- Holds a wound ring choke in the bay of an earthed metal cup until potting resin, poured under vacuum, has set. It then stays in the resin for good.
- The choke is 48 mm across and 22.5 mm thick. It stands on edge, with its axis along the bay's short side.
- The bay's floor is flat over 29.5 x 52 mm, with rounded corners.
- The choke belongs over the middle of that floor, its lowest point 3 mm up. It must stay 3 mm from all metal.
- Resin has to flow under and round the choke without trapping air.
- Load: the choke's own weight. In service up to about 120 °C, at bus voltage.
- 40,000 a year.

The choke must be placed in three directions by something that insulates and hardly hinders the resin. Four thin walls crossing like a # do it, two of them notched for the resin (see below). They are moulded in one piece in PBT-GF30 V0, which stands the heat.

The two long walls are 22.5 mm apart at the foot and hold the choke's flanks. The two cross walls carry it: their top inner edges are 36 mm apart and 11.1 mm up. A ring of 24 mm radius touches there with its centre 27 mm above the floor, which leaves the 3 mm below.

The grid measures 51.5 x 28.5 mm overall, so its wall ends locate it in the bay with 1 mm of play across it and 0.5 mm along it. The walls cross short of their ends, and no corner reaches into the bay's rounded ones.

There is no floor, and each long wall has a notch in the middle of its foot, 10 mm wide and 3 mm high. Without the notches, the four walls round the middle would stand on the bay's floor without a break. Resin would get under the choke only over their 11.1 mm high tops, through small gaps at the ring's rounded edges, and the air would have to leave by the same gaps. Air could so be trapped between choke and cup. With the notches, resin comes in below and drives the air out above, through those gaps.

The 1.6 mm walls have 1 degree of draft and leave the tool in a straight pull, also with the notches, which are open downward. The notches' ends slope by 3.5 degrees, because the tool's two halves slide shut on each other there.

CAD program (CadQuery, mm):

```python
"""Choke cradle. A grid that fits the choke's bay. The choke stands in it, 3 mm or more from all metal, until the potting has set."""

import math
import cadquery as cq

DRAFT, ROOT_R = 1, 0.6  # mouldings
CHOKE_CORE = (40, 24, 14.5)
CHOKE_BUILD = 4
CHOKE_CLEAR = 3
CHOKE_R = CHOKE_CORE[0] / 2 + CHOKE_BUILD
CRADLE, CRADLE_WALL, CRADLE_SPAN = (28.5, 51.5), 1.6, 36
NOTCH, SHUT_OFF = (10, 3), 3.5  # width at the foot and height; slope of the ends, where the tool's halves meet


def tan(angle):
    return math.tan(math.radians(angle))


(width, length), wall = CRADLE, CRADLE_WALL
height = CHOKE_CLEAR + CHOKE_R - math.sqrt(CHOKE_R ** 2 - (CRADLE_SPAN / 2) ** 2)
beside, end = CHOKE_CORE[2] / 2 + CHOKE_BUILD + wall / 2, CRADLE_SPAN / 2 + wall / 2 - height * tan(DRAFT)


def outline(z, inset):
    """The grid's outer edge at height z, drawn in by the inset."""
    half, r = wall / 2 - inset, ROOT_R / 2 + inset
    k = r * (1 - math.sqrt(0.5))
    x1, x2, y1, y2 = beside - half, beside + half, end - half, end + half
    tip_x, tip_y = (width - wall) / 2, (length - wall) / 2

    # roots and rounded wall ends of one corner, anticlockwise
    corner = [
        ((x2, y1 - r), (x2 + k, y1 - k), (x2 + r, y1)),
        ((tip_x, y1), (tip_x + half, end), (tip_x, y2)),
        ((x2 + r, y2), (x2 + k, y2 + k), (x2, y2 + r)),
        ((x2, tip_y), (beside, tip_y + half), (x1, tip_y)),
        ((x1, y2 + r), (x1 - k, y2 + k), (x1 - r, y2)),
    ]
    arcs = []
    for sx, sy in [(1, 1), (-1, 1), (-1, -1), (1, -1)]:
        turned = [[(sx * x, sy * y) for x, y in arc] for arc in corner]
        if sx * sy < 0:
            turned = [arc[::-1] for arc in turned[::-1]]
        arcs += turned

    path = cq.Workplane("XY", origin=(0, 0, z)).moveTo(*arcs[-1][2])
    for start, middle, stop in arcs:
        path = path.lineTo(*start).threePointArc(middle, stop)
    return path.close().val()


def opening(inset):
    """The opening between the walls, widened by the inset."""
    return (
        cq.Sketch()
        .rect(2 * beside - wall + 2 * inset, 2 * end - wall + 2 * inset)
        .vertices()
        .fillet(ROOT_R / 2 + inset)
        .reset()
    )


inset = height * tan(DRAFT)
grid = cq.Workplane(obj=cq.Solid.makeLoft([outline(0, 0), outline(height, inset)], True))
middle = (
    cq.Workplane("XY")
    .placeSketch(opening(0), opening(inset).moved(cq.Location((0, 0, height))))
    .loft(ruled=True)
)

# The resin's way in under the choke, through the feet of both long walls
notches = cq.Workplane("XY").rect(width, NOTCH[0]).extrude(NOTCH[1], taper=SHUT_OFF)

result = grid.cut(middle).cut(notches)
```
